A reel's outer chain needs a finger guard. Design the half on its idler's side of the line through the two main sprockets; another half closes the rest.

Datum: drum axis; u rearward, v up, y outward. The plate's outside is y 162, with M4 threads at (-36, 83) and (85, 208). It has windows, but is solid for 16 mm to each side of the idler's way. The 05B chain, 8.6 wide, is centred at y 179.5. It runs round 18 teeth at the origin and at (128, 193.4), and a 17-tooth idler at u 0, adjustable from v 66 to 108. The idler's 16 mm post and cap end at y 186; its countersunk M5 screw is slackened and moved with a 3 mm hex key, guard on.

An 80 mm ratchet turns at the origin, y 163 to 171. A pawl 68 mm long swings over and down onto its rim from a pivot at (78, 0), and reaches it between 40 and 65 degrees above u. A 32 mm crank hub starts at y 185.5; the rear shaft ends there too, in a 24 mm sprocket hub. The crank's 200 mm arm sweeps across the guard's front, from y 189.5 outward. Rain and mud; 200 a year.

This half covers a chain, an idler that moves and part of a ratchet, all at different depths. Printing in PA12 gives that stepped shell in one piece with 1.5 mm walls.

The chain's room stays 2 mm outside the links with the idler at the top of its travel, and 0.9 mm clear on each side. A raised channel covers the idler's post along its whole way, with 1 mm round it and 0.8 mm above the cap. A 4 mm slit in the channel's roof admits the 3 mm key, 3.5 mm across its corners, so the chain is set with the guard on. With the idler low, the chain runs under the slit's upper end, 4.5 mm below the roof's outside. ISO 13857 asks for 2 mm behind a slot this wide, but for 10 mm behind a 5 mm one.

The shell's back has an 18 mm slot for the post too, along its way and from the way's lower end to the parting line, so that this half can slide on. It goes on and comes off with the idler at its lowest; an opening for every height of the idler would lie partly over a window in the plate. The slot begins 20 mm in from the shell's edge, behind a 10.8 mm gap to the plate, where ISO 13857 asks for 100 mm: left bare, it would let a finger reach the chain. So a 1.5 mm wall round it stands on the plate, which is solid there.

The pawl swings 3 mm past the parting line, so this wall stops 10 mm short of the line, and the slot's mouth stays open. Closing it is asked of the other half's designer: a tongue 17 mm wide and 1.5 mm thick, level with the shell's back, that reaches 9 mm past the parting line into the slot. A 1.5 mm wall across its end goes down to the plate, 4 mm clear of the pawl. That half then slides on from 36 mm away, before the pawl is fitted. Without the tongue a finger can still get in at the mouth, so the reel mustn't run without it.

Toward the plate a skirt surrounds the ratchet with 2 mm of room. It is cut away where the pawl comes in. The front has a 34 mm opening for the crank hub, 1 mm clear, and a small dome over the rear shaft's end.

Two 12 mm posts stand on the plate, tied to the shell by 10 mm wide webs. Their M4 screws are sunk, with 14.5 mm of post under the heads.

The model, in CadQuery:

```python
"""Upper traverse guard.

Origin on the drum's axis. x points at the rear sprocket, 56.5 degrees above the brief's u; z is the brief's y, outward from the plate. The idler and this half lie on -y.
"""

from math import acos, atan2, cos, degrees, dist, pi, radians, sin
import cadquery as cq

FREE_HOLE = {2: 2.4, 2.5: 2.9, 3: 3.4, 4: 4.5, 5: 5.5, 6: 6.6}  # ISO 273 medium
CAP_HEAD = {2: 3.8, 2.5: 4.5, 3: 5.5, 4: 7, 5: 8.5, 6: 10}  # ISO 4762
BEARINGS = {6002: (15, 32, 9), 6005: (25, 47, 12), 6801: (12, 21, 5), 6804: (20, 32, 7), 6900: (10, 22, 6), 6902: (15, 28, 7)}
CHAIN_PITCH = 8
LINK_H = 7.1
SPROCKET_W = 12
CAP_T = 3.5
PLATE_Y = 156
PLATE_T = 6
RATCHET_D = 80
RATCHET_T = 8
RATCHET_Y = PLATE_Y + PLATE_T + 1
RATCHET_WASHER = (15, 28, 2.5)
SCREW_SPROCKET_Y = RATCHET_Y + RATCHET_T + RATCHET_WASHER[2]  # the main sprockets' inner faces, outside the ratchet and its washer
CRANK_Y = SCREW_SPROCKET_Y + SPROCKET_W
SCREW_CHAIN_Y = SCREW_SPROCKET_Y + SPROCKET_W / 2
LEAD_SCREW = (128, 193.4)
SCREW_TEETH = 18
TENSIONER_TRAVEL = [(0, 66), (0, 108)]
TENSIONER_TEETH = 17
TENSIONER_POST_D = 16
KEY_SLIT = 4  # passes the 3 mm key of the idler's countersunk screw, but no fingertip
GUARD_WALL, GUARD_GAP, GUARD_ROOM = 1.5, 2, 10.4
SCREW_GUARD_POSTS, SCREW_GUARD_FOOT = [(-36, 83), (85, 208)], 14.5


def polar(r, angle, centre=(0, 0)):
    return centre[0] + r * cos(radians(angle)), centre[1] + r * sin(radians(angle))


def strip(points, width, first, last):
    """A flat bar with round ends along a bent line, or a disc at a single point."""
    if len(points) == 1:
        return cq.Workplane("XY", origin=(*points[0], first)).circle(width / 2).extrude(last - first)
    bar = cq.Workplane("XY")
    for a, b in zip(points, points[1:]):
        bar = bar.union(
            cq.Workplane("XY", origin=((a[0] + b[0]) / 2, (a[1] + b[1]) / 2, first))
            .slot2D(dist(a, b) + width, width, degrees(atan2(b[1] - a[1], b[0] - a[0])))
            .extrude(last - first)
        )
    return bar


def sprocket_r(teeth):
    return CHAIN_PITCH / 2 / sin(pi / teeth)


def tangents(wheels):
    """The straight runs round wheels of (centre, radius), listed counter-clockwise: the angle at which each run leaves its wheel, its start and its end."""
    runs = []
    for (here, r1), (there, r2) in zip(wheels, wheels[1:] + wheels[:1]):
        leave = degrees(atan2(there[1] - here[1], there[0] - here[0]) - acos((r1 - r2) / dist(here, there)))
        runs.append((leave, polar(r1, leave, here), polar(r2, leave, there)))
    return runs


def round_sprockets(sprockets, margin, first, last):
    """A block in the outline of a chain round sprockets of (centre, teeth), with a margin outside its links."""
    wheels = [(centre, sprocket_r(teeth) + LINK_H / 2 + margin) for centre, teeth in sprockets]
    runs = tangents(wheels)
    outline = cq.Workplane("XY", origin=(0, 0, first)).moveTo(*runs[-1][2])
    for (centre, r), (meet, _, _), (leave, start, end) in zip(wheels, runs[-1:] + runs[:-1], runs):
        outline = outline.threePointArc(polar(r, meet + (leave - meet) % 360 / 2, centre), start).lineTo(*end)
    return outline.close().extrude(last - first)


def along_chain(end, posts):
    """Places on the side plate, turned about the drum's axis so that x points at end."""
    turn = atan2(end[1], end[0])
    return [(u * cos(turn) + v * sin(turn), u * sin(turn) - v * cos(turn)) for u, v in posts]


TENSIONER_CAP_Y = SCREW_CHAIN_Y + BEARINGS[6900][2] / 2

room, posts = (SCREW_CHAIN_Y - GUARD_ROOM / 2, SCREW_CHAIN_Y + GUARD_ROOM / 2), along_chain(LEAD_SCREW, SCREW_GUARD_POSTS)
axis, end, slack, taut = along_chain(LEAD_SCREW, [(0, 0), LEAD_SCREW, *TENSIONER_TRAVEL])
foot, back, front, skirt, dome = PLATE_Y + PLATE_T, room[0] - GUARD_WALL, room[1] + GUARD_WALL, RATCHET_D / 2 + GUARD_GAP, CRANK_Y + 1
sprockets = [(axis, SCREW_TEETH), (taut, TENSIONER_TEETH), (end, SCREW_TEETH)]

# Openings and domes are (centres, radius, from, to).
openings = [([axis], skirt, foot, back), ([axis], 17, back, front), ([end], 13, back, dome)]
domes = [([axis], skirt + GUARD_WALL, foot, room[0]), ([end], 13 + GUARD_WALL, room[1], dome + GUARD_WALL)]
# The half slides on with the idler at its lowest. The wall round the post's way stands on the plate.
way, r, roof = [(slack[0], 0), slack, taut], TENSIONER_POST_D / 2 + 1, TENSIONER_CAP_Y + CAP_T + 0.8
openings += [(way, r, foot, roof), ([slack, taut], KEY_SLIT / 2, roof, roof + GUARD_WALL)]
domes += [(way, r + GUARD_WALL, foot, roof + GUARD_WALL)]

guard = cq.Workplane("XY", origin=(0, 0, foot)).pushPoints(posts).circle(6).extrude(front - foot)
for post in posts:
    guard = guard.union(strip([post, (post[0], 0)], 10, back, front))
guard = guard.union(round_sprockets(sprockets, GUARD_GAP + GUARD_WALL, back, front))
for centres, radius, first, last in domes:
    guard = guard.union(strip(centres, 2 * radius, first, last))
for centres, radius, first, last in openings:
    guard = guard.cut(strip(centres, 2 * radius, first, last))
guard = guard.cut(round_sprockets(sprockets, GUARD_GAP, *room))

# only the half on -y stays
guard = guard.cut(cq.Workplane("XY", origin=(0, -0.15, 0)).box(800, 200, 600, centered=(True, False, True)))

# the pawl swings through skirt and wall here
guard = guard.cut(cq.Workplane("XY", origin=(skirt + 6, 7, foot)).box(42, 34, back - foot, centered=(True, True, False)))

# for ISO 4762
guard = (
    guard.copyWorkplane(cq.Workplane("XY", origin=(0, 0, front)))
    .pushPoints(posts)
    .cboreHole(FREE_HOLE[4], CAP_HEAD[4] + 1, front - foot - SCREW_GUARD_FOOT, front - foot)
)

result = guard
```
